Parents change the battery of a desk robot through an opening in its underside, and children must not be able to. Design the piece that closes it.

The opening is 60.4 × 95.4 mm with 4.2 mm corners, and 2.4 mm deep to a ledge. Taking its centre as datum, bosses for 2.2 mm thread-forming screws stand behind the ledge at (±25.5, 0). The screws' pan heads are 4.2 mm across and 1.8 mm high.

The battery, 38 × 68 mm, lies directly on the piece, centred 10.5 mm towards one short end. Weight and foam press it down with up to 10 N. The table is 2 mm below the robot's underside, and nothing may touch it. We need 30,000 a year for dry indoor use.

A flat ABS moulding, 60 × 95 × 2.4 mm with 4 mm corners, fills the recess flush and leaves 0.2 mm all round. Hooks at the ends would save a screw but need slots in the base; two screws on the middle line also meet the demand for a tool.

That leaves the ends free, so I check the longer loaded side. It carries 6.5 N over 44.5 mm. At the screw line this gives about 3 MPa, and the end sinks roughly 0.5 mm at first. The load never lifts, and over years ABS creeps to about twice that. The end then hangs 1 mm low, which still leaves 1 mm to the table.

The screw holes are 2.5 mm, with counterbores of 4.8 mm sunk 1.2 mm. Half of the wall remains under each head. The heads then stand 0.6 mm proud and still clear the table by 1.4 mm. There are no ribs, since the battery needs a flat floor.

The part in FreeCAD (millimetres):

```python
"""Battery door. The opening's centre is at (0, -6.5); the outside is at z = 0, and the battery lies on top, off centre towards -y."""

import FreeCAD as App
import Part
from FreeCAD import Vector

WALL = 2.4
SMALL_HOLE = 2.5
SMALL_BOSS = 4.4
DOOR, DOOR_Y, DOOR_SINK = (60, 95), -6.5, 1.2
DOOR_SCREWS = [(x, DOOR_Y) for x in (-25.5, 25.5)]


def bores(places, d, z0, z1):
    return [Part.makeCylinder(d / 2, z1 - z0, Vector(x, y, z0)) for x, y in places]


door = Part.makeBox(DOOR[0], DOOR[1], WALL, Vector(-DOOR[0] / 2, DOOR_Y - DOOR[1] / 2, 0))
door = door.makeFillet(4, [e for e in door.Edges if abs(e.Length - WALL) < 1e-6])
door = door.cut(bores(DOOR_SCREWS, SMALL_HOLE, 0, WALL))
door = door.cut(bores(DOOR_SCREWS, SMALL_BOSS + 0.4, 0, DOOR_SINK))

result = door.removeSplitter()
Part.show(result)
```
